Seventy-four of these sheets, 3.7 million a year, make up the 37 mm long rotor core of a small servo motor. The core is pressed on a knurled shaft seat of 9.02 mm and carries ten magnets, spaced evenly, each 4.8 mm wide and 2.2 mm high with 0.45 mm chamfers on its inner edges, its crown at 10.1 mm from the axis and 0.1 mm of adhesive under it. The sheets must stay aligned as one pack while it is pressed on; the core passes 0.95 N m at up to 6000 rpm and leads a magnet flux of about 1 T from pole to pole.

The core is magnetic path, magnet gauge and torque link at once. Electrical steel 0.5 mm thick, punched in a progressive die, does all three at 3.7 million sheets a year.

Ten flats lie 7.8 mm from the axis, which with 0.1 mm of adhesive and a 2.2 mm magnet gives the required 10.1 mm. Between flats and bore 3.3 mm of steel remains. Half a magnet's flux, 2.4 mm at 1 T, then loads it to only 0.73 T.

A small rib at each corner has flanks that follow the magnets' chamfers, so the core itself spaces the magnets and no bonding jig has to. The corners are rounded to 0.25 mm for the die.

Five half-sheared pegs, 1 mm across and 0.25 mm high, press into the pits of the sheet punched before. They lie under the ribs, where the ring is widest, and keep the flats in line. The 9 mm bore grips the knurl.

With pegs in every sheet, the die would also lock each core to the one before it. So the die has punches that pierce the five places right through, as 1 mm holes, in the first sheet of every 74; the second sheet's pegs still grip in them. The program builds this sheet as first_sheet, and the other 73 as result.

The part in OpenSCAD (millimetres):

```openscad
// Rotor lamination. Its pegs lock it to its neighbours and keep their flats in line.

$fn = 96;
eps = 0.01;

SHEET_T = 0.5;
DIMPLE_D = 1;  // half-sheared: the die presses each sheet's pegs into the pits of the last
DIMPLE_H = 0.25;
CORE_BORE = 9;
POLES = 10;
CORE_FLAT = 7.8;  // from the axis to a magnet's seat
MAGNET_W = 4.8;
MAGNET_CHAMFER = 0.45;
RIB_PLAY = 0.03;  // the core's ribs place each magnet by its chamfers
RIB_R = 0.25;
CORE_DIMPLES = 5;
CORE_DIMPLE_R = 6.2;
BOND_T = 0.1;

// A point of the plane, turned about the origin.
function spun(point, angle) = [
    point[0] * cos(angle) - point[1] * sin(angle),
    point[0] * sin(angle) + point[1] * cos(angle)
];

// Ten flats, with a rib at each corner whose flanks follow the magnets' chamfers.
module core_outline() {
    root = MAGNET_W / 2 - MAGNET_CHAMFER - BOND_T + RIB_PLAY * sqrt(2);
    corner = tan(180 / POLES);
    rise = (CORE_FLAT * corner - root) / (1 - corner);
    polygon([
        for (k = [0 : POLES - 1])
            for (point = [[CORE_FLAT, -root], [CORE_FLAT, root], [CORE_FLAT + rise, root + rise]])
                spun(point, k * 360 / POLES)
    ]);
}

module core_sketch() {
    offset(r = -RIB_R) offset(delta = RIB_R)  // the ribs' roots
        offset(r = RIB_R) offset(delta = -RIB_R)  // the ribs' tips
            core_outline();
}

module rotor_dimples() {
    for (k = [0 : CORE_DIMPLES - 1])
        rotate((k + 0.25) * 360 / CORE_DIMPLES)
            translate([CORE_DIMPLE_R, 0, 0])
                children();
}

module sheet() {
    difference() {
        union() {
            linear_extrude(SHEET_T)
                difference() {
                    core_sketch();
                    circle(d = CORE_BORE);
                }
            rotor_dimples()
                cylinder(d = DIMPLE_D, h = SHEET_T + DIMPLE_H);
        }
        rotor_dimples()
            translate([0, 0, -eps])
                cylinder(d = DIMPLE_D, h = DIMPLE_H + eps);
    }
}

sheet();
```
